Front plate of a battery tray that draws out of a rail cart's side.

- Datum: the tray's centre line, and the height scale on which the girder's opening runs from 100 to 408.
- The opening is 652 wide with 25 mm corner radii, and must be covered all round.
- A skirt hangs above; its lower edge is at 438, and the plate passes under it.
- The tray's side walls are 548 apart over their outsides, from 106 to 306.
- The slides' latch levers, 12 wide and 40 high, stick out at ±287, height 190, and are worked by hand.
- Battery leads leave at ±200, height 377, through M20 x 1.5 glands.
- One lead crosses the front at height 266 in two clips, whose M6 screws sit 14.5 below it.
- Two bow handles with M5 screws 128 apart; the tray weighs 325 kg loaded.

The plate overlaps the opening by 10 mm all round, which makes it 672 x 328 mm with 35 mm corners. Its top edge is then at 418, and 20 mm remains under the skirt.

It is laser cut from 6 mm S235, then drilled and tapped. That thickness gives the M20 x 1.5 glands four turns of thread, and they need no nuts behind, where the battery stands.

The latch levers pass through two slots of 18 x 46 mm, 3 mm clear all round. The handles sit at ±170 on the slides' own height of 190, so a pull runs along the slides and doesn't tip the tray. Each is close enough to its lever to work both with one hand. The clips' holes are at ±90, height 251, between the handles.

CAD program (CadQuery, mm):

```python
"""Tray front. Its x runs along the cart, and its y is the height above the floor."""

import cadquery as cq

CLEARANCE = 50
RAIL_Z = 20  # the rail heads lie this far above the tips of the wheel flanges
DECK_H = RAIL_Z + 550
THIN_PLATE, THICK_PLATE = 12, 20
UNDER = DECK_H - THIN_PLATE  # the deck's underside
BELLY = RAIL_Z + CLEARANCE
SOLE = BELLY + 30  # top of the bottom flange
RIB_H = 150
BLOCK_L = 260
BLOCK_H = 250
POST_Y = 70
POST_H = 18
BLOCK_PLAY = 8
BLOCK_Y = BLOCK_L / 2
TRAY_T = 6
TRAY_Z = SOLE + 6
TRAY_W = 2 * (BLOCK_L + BLOCK_PLAY + TRAY_T)
SHIM_T = 2  # behind each slide; 1 to 3, chosen to suit the frame as welded
TRAY_SLIDE = (1400, 80, 30)
TRAY_SLIDE_Z = SOLE + 90
TRAY_LEVER, TRAY_LEVER_RISE, TRAY_LEVER_PLAY = (45, 40, 12), 11, 3
RAIL_Y = TRAY_W / 2 + TRAY_SLIDE[2]  # the rails' backs
BEARER_Y = RAIL_Y + SHIM_T
OPENING_W, OPENING_H, OPENING_R = 2 * (BEARER_Y + THICK_PLATE), UNDER - RIB_H - SOLE, 25
FRONT_LAP, TRAY_HANDLE_Y = 10, 170  # the tray's front covers the opening
MAT_T = 6
BLOCK_Z = TRAY_Z + TRAY_T + MAT_T
POWER_Z = RAIL_Z + 260
POLE = 14.3
POST_Z = BLOCK_Z + BLOCK_H + POST_H / 2
TRAY_GLANDS = [(way * (BLOCK_Y + POST_Y), POST_Z) for way in (-1, 1)]  # x and y, in line with the pack's end posts
CLIP_Y, CLIP_Z = 90, POWER_Z - POLE  # two P-clips lead the minus cable across the tray's front
CLIP_SCREW = 14.5
HANDLE_HALF = 64
GLAND_D = 20
CLEAR = {3: 3.2, 4: 4.5, 5: 5.5, 6: 6.6, 8: 9, 10: 11, 12: 13.5, 16: 17.5, 20: 22}

_, high, thick = TRAY_LEVER
lever_x = RAIL_Y - TRAY_LEVER_RISE - thick / 2
levers = (  # for the slides' levers
    cq.Workplane("XY")
    .pushPoints([(way * lever_x, TRAY_SLIDE_Z) for way in (-1, 1)])
    .rect(thick + 2 * TRAY_LEVER_PLAY, high + 2 * TRAY_LEVER_PLAY)
    .extrude(TRAY_T)
    .edges("|Z")
    .fillet(TRAY_LEVER_PLAY)
)
plate = (
    cq.Workplane("XY")
    .center(0, SOLE + OPENING_H / 2)
    .rect(OPENING_W + 2 * FRONT_LAP, OPENING_H + 2 * FRONT_LAP)
    .extrude(TRAY_T)
    .edges("|Z")
    .fillet(OPENING_R + FRONT_LAP)
    .cut(levers)
)

result = (
    plate.faces(">Z")
    .workplane(origin=(0, 0, 0))
    .pushPoints(TRAY_GLANDS)
    .hole(GLAND_D)  # M20 x 1.5
    .pushPoints([(x + dx, TRAY_SLIDE_Z) for x in (-TRAY_HANDLE_Y, TRAY_HANDLE_Y) for dx in (-HANDLE_HALF, HANDLE_HALF)])
    .hole(CLEAR[5])
    .pushPoints([(way * CLIP_Y, CLIP_Z - CLIP_SCREW) for way in (-1, 1)])
    .hole(CLEAR[6])
)
```
